Between the hot top of a laboratory stirrer and its housing, something must block radiant heat and keep spills from the openings below. The top's tray is about 185 mm square.

Datum: the motor axis, level with the housing's post tops, in mm.
- Posts 14 across, with M4 screws, stand at (±75, ±56). Spacers 7.1 across press down on the same points and pass on 180 N in all.
- The tray's underside is 7.3 above the datum, the housing's deck 11.7 below. Keep air on both sides.
- A collar round the shaft, 34 across, ends at the datum. Another, round live leads at (0, 68), is 28 across and ends 5.3 above. Liquid must not run into either.
- A magnet 60 across is already on the shaft when this part is lowered into place.
- Drips are acid, alkali or solvent.
- Make 20,000 a year.

Radiation from the tray has to meet a surface that is not the housing. A sheet of 304 stainless does that and withstands most drips, though hydrochloric acid would pit it. It is 0.8 mm thick, 191 mm square, and comes from a progressive die.

It lies on the posts, with 6.5 mm of air above and 11.7 mm below. Shared equally, each spacer brings 180 / 4 = 45 N on to 24 mm² of sheet, or 1.9 MPa.

The openings are much wider than the collars. The middle one is 64 mm, so liquid drops to the deck 15 mm outside the shaft's collar; a close-fitting hole would lead it straight in. It also passes over the 60 mm magnet with 2 mm to spare all round. The lead opening is 40 mm.

Each edge has a lip, 6 mm long and bent down 30°, which leads drips off instead of letting them creep back underneath. The lips are 150 mm wide at the root, which keeps the bends on the straight part between the 20 mm corners.

The model, in CadQuery:

```python
"""Heat shield."""

from math import cos, radians, sin
import cadquery as cq

POSTS = [(x, y) for x in (-75, 75) for y in (-56, 56)]
DUCT_AT = (0, 68)
SHIELD_T, SHIELD_W, SHIELD_R, LIP_ROOT, LIP_TIP, LIP_L, LIP_ANGLE, LIP_R = 0.8, 191, 20, 150, 137, 6, 30, 1
WELL_MOAT, DUCT_MOAT = 64, 40  # what runs over the shield drops to the deck here, outside the collars
tilted = lambda origin, angle: cq.Plane(origin, (1, 0, 0), (0, -sin(radians(angle)), cos(radians(angle))))
SHIELD_HOLES = [(WELL_MOAT, [(0, 0)]), (4.5, POSTS), (DUCT_MOAT, [DUCT_AT])]

bend = (
    cq.Workplane("XZ", origin=(0, -SHIELD_W / 2, 0))
    .center(0, SHIELD_T / 2)
    .rect(LIP_ROOT, SHIELD_T)
    .revolve(LIP_ANGLE, (0, -LIP_R - SHIELD_T / 2, 0), (1, -LIP_R - SHIELD_T / 2, 0))
)
bend_end = (
    0,
    -SHIELD_W / 2 - LIP_R * sin(radians(LIP_ANGLE)),
    -LIP_R + LIP_R * cos(radians(LIP_ANGLE)),
)
lip = bend.union(
    cq.Workplane(tilted(bend_end, LIP_ANGLE))
    .polyline([(-LIP_ROOT / 2, 0), (-LIP_TIP / 2, -LIP_L), (LIP_TIP / 2, -LIP_L), (LIP_ROOT / 2, 0)])
    .close()
    .extrude(SHIELD_T)
)

shield = (
    cq.Workplane("XY")
    .box(SHIELD_W, SHIELD_W, SHIELD_T, centered=(True, True, False))
    .edges("|Z")
    .fillet(SHIELD_R)
)
for d, places in SHIELD_HOLES:
    shield = shield.cut(cq.Workplane("XY").pushPoints(places).circle(d / 2).extrude(SHIELD_T))
for i in range(4):
    shield = shield.union(lip.rotate((0, 0, 0), (0, 0, 1), 90 * i))

result = shield
```
